This is the front of a robotic mower's floating cover. It meets obstacles first and lets a dock's charging arm in. Datum: the ground under the drive axle's middle; x left, y aft, z up.

- Shell above: its edge is at z = 146.5. Bosses for 3.5 x 13 mm screws face down at z = 136, at (±72, -161), (±72, -141) and (±146, -146).
- Dock arm: needs a clear opening of at least 100 mm across, from z = 105 to 137.
- Rubber bumper: lies on the front from z = 60 to 83.5, held by barbed studs at x = ±62 and ±160, 6 mm holes.
- Two rubber stops on the chassis, 20 mm across, at x = ±94, z = 71.8, with their faces at y = -109.5. They must be reached after 5 mm of travel, and take 500 N each.
- Treads reach forward to y = -118 and must stay clear after 9 mm of travel.
- Outdoors; 20,000 a year.

A blow must reach the stops without bending the skin, so two hollow horns run straight back from the front wall. They end at y = -114.5, 5 mm short of the stops. With 20 mm outside and 2.4 mm of wall, 500 N gives 3.8 MPa. Two level webs between them carry a blow in the middle out to both horns.

The rest is a 3 mm ASA skin, which stands sun and knocks. It ends at y = -129 beside the wheels, so 2 mm remain after the full 9 mm of travel.

The charging opening is 112 x 41 mm and flares outward to lead the arm in.

Four lugs take the six screws. Their slots are open at the rear, and the horns are cored from the front, where the bumper hides the holes. So everything draws forward, and the mould needs no slide. Gussets tie the lugs to the front wall; where they meet it, they stand about 16 mm below the inner lugs and 12 mm below the outer ones.

CAD program (CadQuery, mm):

```python
"""Nose."""

import math
import cadquery as cq

UP = (0, 0, 1)
DOWN = (0, 0, -1)
AHEAD = (0, -1, 0)
DRAFT = 0.7
BIG, MID, SMALL, TINY = (4.2, 16), (3.5, 13), (2.9, 9.5), (2.2, 6.5)
CLEAR = {BIG: 4.7, MID: 4.0, SMALL: 3.4, TINY: 2.6}
WALL = 3.0
SEAM_Z = 146.5  # between shell and nose
WHEEL_OPENING = [(-131, 60, 0), (-129, 147, 8), (-93, 227, 24), (-15, 247, 30), (44, 255, 36), (110, 200, 30), (130, 150, 20), (133, 60, 0)]
NOSE_PLAN = [(0, -177, 50), (110, -168, 40), (190, -147, 17), (196, -126, 3), (196, -100, 0)]
NOSE_LUGS, NOSE_TAB_Z, NOSE_GUSSET = [(72, -161, 20), (146, -146, 0)], 136, 24  # x and y of a lug's screw, and how far a second one stands behind it
NOSE_Z, LEDGE_Z, NOSE_BOTTOM = 96, 87, 57.5
NOSE_LOW = [(0, -186, 50), (110, -177, 40), (191, -154, 17), (197.5, -126, 3), (197.5, -100, 0)]
PORT = (56, 100, 141, 7)  # charging opening: half width, z from and to, blend
BUMPER_Z = (60, 83.5)
BUMPER_STUDS = [(62, -180.9), (160, -162.8)]  # x, and y of the nose there
BUMP_AT, BUMP_STOP, BUMP_FREE = (94, sum(BUMPER_Z) / 2), (20, 15), 5  # x and z of each; the stop's diameter and length; the cover's free way
BUMP_LUG_Y = -94.5
NOSE_WEB = [(0, -190), (88, -190), (88, -167), (66, -166.5), (30, -148), (0, -146)]  # two of them carry a blow in the middle to the horns


def both(half):
    """A closed outline from its left half, corner by corner: (x, y, z, blend)."""
    return [*half, *[(-x, *rest) for x, *rest in reversed(half) if x]]


def level(z, half):
    """The same at one height, from (x, y, blend)."""
    return both([(x, y, z, r) for x, y, r in half])


def facing(points):
    return sum((a.cross(b) for a, b in zip(points, points[1:] + points[:1])), cq.Vector()).normalized()


def inset(rings, wall):
    """The corners of all rings, moved into the body by wall, square to every face that meets there."""
    net = [[cq.Vector(*c[:3]) for c in ring] for ring in rings]
    turn = math.copysign(1, facing(net[0]).dot(sum(net[-1], cq.Vector()) - sum(net[0], cq.Vector())))
    moved = []
    for i, ring in enumerate(net):
        cap = facing(ring) * (turn * (1 if i else -1)) if i in (0, len(net) - 1) else None
        moved.append([])
        for j, p in enumerate(ring):
            normals = [(((ring[(j + b) % len(ring)] - p) * b).cross((net[i + a][j] - p) * a) * turn).normalized()
                       for a in (-1, 1) for b in (-1, 1) if 0 <= i + a < len(net)]
            if cap is not None:
                normals += [cap] * 50
            axes = [cq.Vector(1, 0, 0), cq.Vector(0, 1, 0), cq.Vector(0, 0, 1)]
            u, v, w = [sum((n * n.dot(e) for n in normals), e * 0.01) for e in axes]
            push = sum(normals, cq.Vector()) * -wall
            step = cq.Vector(push.dot(v.cross(w)), u.dot(push.cross(w)), u.dot(v.cross(push))) * (1 / u.dot(v.cross(w)))
            if cap is not None:
                step = step - cap * (step.dot(cap) + wall)
            moved[-1].append(p + step)
    return moved


def blend(a, p, b, length):
    """Where the blend of the corner p leaves its two sides."""
    return [p + (q - p) * min(length / (q - p).Length, 0.48) for q in (a, b)]


def outline(corners):
    """A wire of straights and arcs, from (start, corner, end) of each blend."""
    edges = []
    for (a, p, b), (c, _, _) in zip(corners, corners[1:] + corners[:1]):
        if a != b:
            edges.append(cq.Edge.makeBezier([a, p, b]))
        edges.append(cq.Edge.makeLine(b, c))
    return cq.Wire.assembleEdges(edges)


def form(rings, wall=0.0):
    """A solid lofted through rings of corners (x, y, z, blend), less wall all round (more, if negative).
    The first and last ring are flat."""
    rows = []
    for ring, points in zip(rings, inset(rings, wall)):
        up, row = facing(points), []
        for j, p in enumerate(points):
            a, b = points[j - 1], points[(j + 1) % len(points)]
            bend = (p - a).getAngle(b - p) * math.copysign(1, (p - a).cross(b - p).dot(up))
            start, end = blend(a, p, b, ring[j][3] and max(ring[j][3] - wall * math.tan(bend / 2), 0.5))
            row.append((start, p, end))
        rows.append(row)
    return cq.Solid.makeLoft([outline(row) for row in rows], True)


def prism(corners, way):
    """A flat outline of corners (x, y, z, blend), extruded."""
    points = [cq.Vector(*c[:3]) for c in corners]
    ends = [blend(points[j - 1], p, points[(j + 1) % len(points)], corners[j][3]) for j, p in enumerate(points)]
    face = cq.Face.makeFromWires(outline([(a, p, b) for (a, b), p in zip(ends, points)]))
    return cq.Solid.extrudeLinear(face, cq.Vector(*way))


def block(x0, x1, y0, y1, z0, z1):
    return cq.Solid.makeBox(x1 - x0, y1 - y0, z1 - z0, cq.Vector(x0, y0, z0))


def left(shape):
    return shape.intersect(block(0, 400, -400, 600, -100, 500))


def peg(at, way, d, length, draft=DRAFT):
    """A round boss or core pin, d across at its free end `at`, that widens along way."""
    if not draft:
        return cq.Solid.makeCylinder(d / 2, length, cq.Vector(*at), cq.Vector(*way))
    return cq.Solid.makeCone(d / 2, d / 2 + length * math.tan(math.radians(draft)), length, cq.Vector(*at), cq.Vector(*way))


def grown(ring, by, shift=(0, 0, 0)):
    """A flat ring, wider all round and shifted."""
    points, out = [cq.Vector(*c[:3]) for c in ring], []
    up = facing(points)
    for j, p in enumerate(points):
        m, n = [v.normalized().cross(up) for v in (p - points[j - 1], points[(j + 1) % len(points)] - p)]
        reach = by / (1 + m.dot(n))
        corner = p + (m + n) * reach + cq.Vector(*shift)
        out.append((*corner.toTuple(), ring[j][3] and max(ring[j][3] + reach * m.cross(n).dot(up), 0.5)))
    return out


def flared(ring, way, angle=1.0, wall=0.0):
    """A flat ring drawn along way, widening by its draft."""
    return form([ring, grown(ring, cq.Vector(*way).Length * math.tan(math.radians(angle)), way)], wall)


def across(x0, x1, side):
    """A side outline (y, z, blend), drawn from x0 to x1."""
    return prism([(x0, y, z, r) for y, z, r in side], (x1 - x0, 0, 0))


def front(y, half):
    """A symmetric outline across the mower at y, from (x, z, blend)."""
    return both([(x, y, z, r) for x, z, r in half])


def rod(at, way, d, length):
    return peg(at, way, d, length, 0)


def tab(at, way, length, width, screw, second=0, gusset=0):
    """A drafted lug with an open slot, so that the mould needs no slide: the screw stands at `at`, on its upper face; way leads to the wall.
    second: how far a second screw stands from it. gusset: the height, at the far end, of two ribs under the lug's edges."""
    section = lambda u, half: [(u, s * half, WALL / 2 + t * (WALL / 2 + u / 95), 0) for s, t in ((-1, -1), (1, -1), (1, 1), (-1, 1))]
    r, end, flare = CLEAR[screw] / 2, -second - 6, 0.2 + second / 100
    slot = prism([(0, -r, -1, 0), (0, r, -1, 0), (end - 1, r + flare, -1, 0), (end - 1, -r - flare, -1, 0)], (0, 0, 5))
    lug = form([section(end, width / 2), section(length, width / 2 + length / 12)]).cut(slot, rod((0, 0, -1), UP, 2 * r, 5))
    if gusset:
        fin = lambda u, side, half, high: [(u, side * (width / 2 - 1) + s * half, z, 0) for s, z in ((-1, 1), (1, 1), (1, high), (-1, high))]
        lug = lug.fuse(*[form([fin(end + 1, side, 0.6, WALL + 4), fin(length, side, 0.6 + (length - end) / 100, WALL + gusset)]) for side in (1, -1)])
    return lug.moved(cq.Location(cq.Plane(origin=at, xDir=way, normal=DOWN)))


def nose_form(d):
    """The left half of the nose, solid, with the hollow in its cheek."""
    plan = level(0, NOSE_PLAN)
    body = form([grown(plan, -0.3, (0, 0, 160)), grown(plan, 1, (0, 0, NOSE_Z)), level(LEDGE_Z, NOSE_LOW), level(40, NOSE_LOW)], d)
    cheek = flared([(x, -108, NOSE_Z + z, r) for x, z, r in [(120, 2.5, 1), (131, 13, 2), (215, 13, 0), (215, 2.5, 0)]], (0, -80, 0), 1, -d)
    floor = form([grown(plan, -4, (0, 0, 80)), grown(plan, -4, (0, 0, NOSE_Z + 8)), grown(plan, 8, (0, 0, NOSE_Z + 24))], d)
    return left(body).cut(cheek.cut(floor))


def port(d):
    x, z0, z1, r = PORT
    half = lambda wide, low, high: [(x + wide, z0 - low, r + wide / 3), (x + wide, z1 + high, r + wide / 3)]
    return form([front(-163, half(0, 0, 0)), front(-171, half(0.3, 0.3, 0.3)), front(-180, half(11, 4, 3))], -d)


def horn(d):
    """It is cored from the front, where the bumper covers it."""
    (x, z), (across_, length) = BUMP_AT, BUMP_STOP
    return peg((x, BUMP_LUG_Y - length - BUMP_FREE - d, z), AHEAD, across_ - 2 * d, 75)


def nose_webs():
    """Behind the bumper; they leave the driver room under the lugs' screws."""
    front_y, back_y = NOSE_WEB[0][1], NOSE_WEB[-1][1] + 1
    plan = prism([(x, y, NOSE_BOTTOM, 0) for x, y in NOSE_WEB], (0, 0, 30))
    return [plan.intersect(across(-1, 99, [(front_y, z - 1.3, 0), (back_y, z - 0.85, 0), (back_y, z + 0.85, 0), (front_y, z + 1.3, 0)]))
            for z in (BUMP_AT[1] - 7.5, BUMP_AT[1] + 7.5)]


def is_root(edge):
    """Where a horn or web meets the front wall; the wall's own upright edges are left out."""
    c = edge.Center()
    return c.x > 1 and c.y < NOSE_WEB[2][1] - 5 and BUMPER_Z[0] < c.z < BUMPER_Z[1] and edge.BoundingBox().xlen > 1


tabs = [tab((x, y, NOSE_TAB_Z), AHEAD, 30, 14, MID, second, NOSE_GUSSET) for x, y, second in NOSE_LUGS]
room = nose_form(WALL).cut(horn(0), *nose_webs()).Solids()[0]
roots = [edge for edge in room.Edges() if is_root(edge)]
room = room.fillet(WALL / 3, roots).cut(*tabs, port(2.2).intersect(block(-90, 90, -200, -165, 60, 160)))

nose = (
    cq.Workplane(obj=nose_form(0))
    .cut(cq.Workplane(obj=room))
    .intersect(cq.Workplane(obj=block(-220, 220, -220, WHEEL_OPENING[1][0], NOSE_BOTTOM, SEAM_Z - 0.3).fuse(horn(-1))))
    .cut(cq.Workplane(obj=port(0)))
    .cut(cq.Workplane(obj=horn(2.4)))
)
for x, y in BUMPER_STUDS:
    nose = nose.cut(cq.Workplane(obj=rod((x, y + 8, BUMP_AT[1]), AHEAD, 6, 16)))  # stud holes

result = nose.mirror("YZ", union=True)
```
